In the elbow hub of a robot arm, three M10 class 12.9 screws sit side by side at the bottom of a curved slot in cast aluminium. From the hub's axis their centres are at (28, 24), (33, 0) and (28, −24) mm. The slot follows the arc through these points, is 17 mm wide with round ends, and has a flat floor with Ø11 holes. Each screw pulls with about 50 kN under a Ø16 head, and the floor has to carry this without being crushed. There are two such slots in each robot, so 600 pieces a year are needed. A rubber plug covers them, but some damp may get in.

The slot is only 1 mm wider than the screw heads, so a round washer could hardly spread the load. The only spare floor lies between the screws. I therefore join all three seats in one curved plate, 16.6 mm wide, that fills the slot with 0.2 mm of play on each side.

Bare heads would press on the aluminium with 50,000 / 106 mm² = 470 MPa. The plate rests on about 750 mm², so three screws average 150,000 / 750 = 200 MPa. It is 3 mm thick to carry force into the bridges between the heads; the pressure stays highest close to each screw.

The holes are Ø10.5, which keeps more steel under each head. Laser cutting from S700MC sheet gives the curve without a tool. The plate is then tumbled and zinc plated. S235 would be too soft for these screws: each head presses on the plate with 50,000 / 115 mm² = 435 MPa, and S235 yields at 235 MPa, so the heads would sink in and the screws would lose pull. S700MC yields at 700 MPa, and can be cut and plated in the same way.

The model, in CadQuery:

```python
"""Hub washer."""

import math
import cadquery as cq

WASHER_PLATE = 3  # S700MC sheet: class 12.9 heads would sink into S235
HUB_SCREWS = [(s * u, v) for s in (1, -1) for u, v in ((28, 24), (33, 0), (28, -24))]
HUB_SLOT = 17

# along an arc through three points
(end_u, end_v), (middle_u, _), _ = screws = HUB_SCREWS[:3]
width = HUB_SLOT - 0.4
rise = middle_u - end_u
radius = (end_v**2 + rise**2) / (2 * rise)
center_u = middle_u - radius
angle = math.asin(end_v / radius)
inner, outer = radius - width / 2, radius + width / 2


def on_arc(r, a):
    """The point at radius r and angle a about the centre of the slot's arc."""
    return (center_u + r * math.cos(a), r * math.sin(a))


tip_u = end_u - width / 2 * math.sin(angle)
tip_v = end_v + width / 2 * math.cos(angle)

result = (
    cq.Workplane("XY")
    .moveTo(*on_arc(outer, -angle))
    .threePointArc(on_arc(outer, 0), on_arc(outer, angle))
    .threePointArc((tip_u, tip_v), on_arc(inner, angle))
    .threePointArc(on_arc(inner, 0), on_arc(inner, -angle))
    .threePointArc((tip_u, -tip_v), on_arc(outer, -angle))
    .close()
    .pushPoints(screws)
    .circle(10.5 / 2)
    .extrude(WASHER_PLATE)
)
```
